- A raised stud on the sloping cover plate of a padlock's code ring. It marks that face for the user's eye and thumb, and pins the plate in place while the two are joined.
- The plate is 1.5 mm thick with a 2.6 mm hole. Below it the ring has a blind hole, also 2.6 mm, 5 mm deep from the surface under the plate.
- Only the outer end can be reached.
- It may stand up to 4 mm above the plate.
- Load: a thumb's push of some 15 N.
- The finished ring is blackened and oiled, for use under a roof.
- 240 a year.

With a blind hole there is no second head to form, so this is a rivet in looks only. It is turned from mild steel and copper brazed.

The shank is 2.5 mm, which leaves 0.05 mm a side for the braze to run in. It is 6 mm long: 1.5 mm through the plate and 4.5 mm into the ring. The hole is 5 mm deep, so the head seats on the plate before the tip can touch bottom.

The head is a dome, 5 mm across and 1.4 mm high. It covers the hole's edge by 1.2 mm all round, is easy to feel, and has no corner to catch a sleeve. Its flat underside and plain shank come off the lathe in one turning.

CAD program (CadQuery, mm):

```python
"""Plate rivet."""

import math

import cadquery as cq

STUD_D = 2.5
STUD_L = 6
STUD_HEAD_D = 5
STUD_HEAD_H = 1.4


def dome_radius(d, h):
    return (d * d / 4 + h * h) / (2 * h)


r = dome_radius(STUD_HEAD_D, STUD_HEAD_H)
mid_x = STUD_HEAD_D / 4
mid_z = STUD_HEAD_H - r + math.sqrt(r * r - mid_x * mid_x)

result = (
    cq.Workplane("XZ")
    .moveTo(0, STUD_HEAD_H)
    .lineTo(0, -STUD_L)
    .lineTo(STUD_D / 2, -STUD_L)
    .lineTo(STUD_D / 2, 0)
    .lineTo(STUD_HEAD_D / 2, 0)
    .threePointArc((mid_x, mid_z), (0, STUD_HEAD_H))
    .close()
    .revolve(360, (0, 0, 0), (0, 1, 0))
)
```
